Job: the fixed lower half of a pedestal that lets one end of a spinning rotor swing sideways on two upright leaf springs. 60 a year, indoors.

Datum: top of the iron block below, pedestal's middle; x is the swing direction, y the rotor's axis.
- The block has a groove 8.05 wide and 5 deep along y, and M6 threads at x = ±54 in rows 20 apart. The pedestal must be fixable anywhere along those rows, always in line with the groove.
- The leaves, 30 wide, lie against faces at x = ±35. They must be held up to height 30 exactly, since their free length starts there. Their M4 screws sit at height 22, y = ±10.
- A 12 mm pin stands upright in the middle and limits the swing.
- A sensor post stands at x = 87 on a seat at height 12, with two M6 threads in its underside at y = ±12.

A neighbouring plate leaves 25 mm either side of the middle in y. Load: 20 N down.

With 20 N to carry, stiffness and position rule. I mill it from S235, from above and below, drill the leaves' threads from the sides, and blacken it.

A 12 mm sole runs from x = −66 to 97, long enough for both clamp screws and the sensor post, so post and springs share one solid piece. A block 70 wide rises from it to 30. Its side faces hold the leaves, and its top edge defines where they begin to bend. The depth is 46, inside the 50 available.

The clamp slots at x = ±54 let the foot travel 10 mm each way, 20 in all. That equals the pitch of the threaded rows, so no position is missed.

Two 8 mm holes at y = ±14 take pins that reach down into the groove and keep the foot square to the rotor. The 12 mm hole between them holds the swing pin. The post's screws enter from below, their heads sunk 6.5 so that the sole lies flat.

CAD program (CadQuery, mm):

```python
"""Spring foot."""

from math import radians, tan
import cadquery as cq

PEDESTAL_SCREW_X = 54
GUIDE_PIN_Y = 14
BRIDGE = (70, 46, 16)
SPRING_FOOT_H = 30
SOLE_T = 12
SPRING_SCREW_Y = 10
SPRING_SCREW_Z = SPRING_FOOT_H - BRIDGE[2] / 2
PICKUP_X = 87
POST_SCREW_Y = 12

PICKUP_POST_SCREWS = [(PICKUP_X, -POST_SCREW_Y), (PICKUP_X, POST_SCREW_Y)]
GUIDE_PINS = [(0, -GUIDE_PIN_Y), (0, GUIDE_PIN_Y)]


def tapped(size, pitch, depth, face_x):
    """A tapped hole with its drill's point, running along -x from the face at face_x."""
    drill = round(size - pitch, 1)
    end = face_x - depth - 3 * pitch
    return (
        cq.Workplane("XY")
        .polyline([
            (face_x, 0),
            (face_x, size / 2),
            (face_x - depth, size / 2),
            (face_x - depth, drill / 2),
            (end, drill / 2),
            (end - drill / 2 / tan(radians(59)), 0),
        ])
        .close()
        .revolve(360, (0, 0, 0), (1, 0, 0))
    )


w, d, _ = BRIDGE
x0, x1 = -PEDESTAL_SCREW_X - 12, PICKUP_X + 10
sole = cq.Workplane("XY").box(x1 - x0, d, SOLE_T, centered=(False, True, False)).translate((x0, 0, 0))
block = cq.Workplane("XY").box(w, d, SPRING_FOOT_H, centered=(True, True, False))
foot = sole.union(block)

# each slot spans the pitch of the block's holes
slots = (
    cq.Workplane("XY")
    .pushPoints([(-PEDESTAL_SCREW_X, 0), (PEDESTAL_SCREW_X, 0)])
    .slot2D(20 + 6.6, 6.6, 90)
    .extrude(SOLE_T)
)
foot = foot.cut(slots)

foot = (
    foot.faces(">Z").workplane(origin=(0, 0, SPRING_FOOT_H))
    .hole(12)
    .faces(">Z").workplane(origin=(0, 0, SPRING_FOOT_H))
    .pushPoints(GUIDE_PINS)
    .hole(8)
)

# M6 clearance holes, counterbored from below
underside = cq.Workplane(cq.Plane(origin=(0, 0, 0), xDir=(1, 0, 0), normal=(0, 0, -1)))
foot = foot.copyWorkplane(underside).pushPoints(PICKUP_POST_SCREWS).cboreHole(6.6, 11, 6.5)

# M4 spring screws in both ends of the block
spring_hole = tapped(4, 0.7, 12, w / 2)
for y in (-SPRING_SCREW_Y, SPRING_SCREW_Y):
    tool = spring_hole.translate((0, y, SPRING_SCREW_Z))
    foot = foot.cut(tool).cut(tool.mirror("YZ"))

result = foot
```
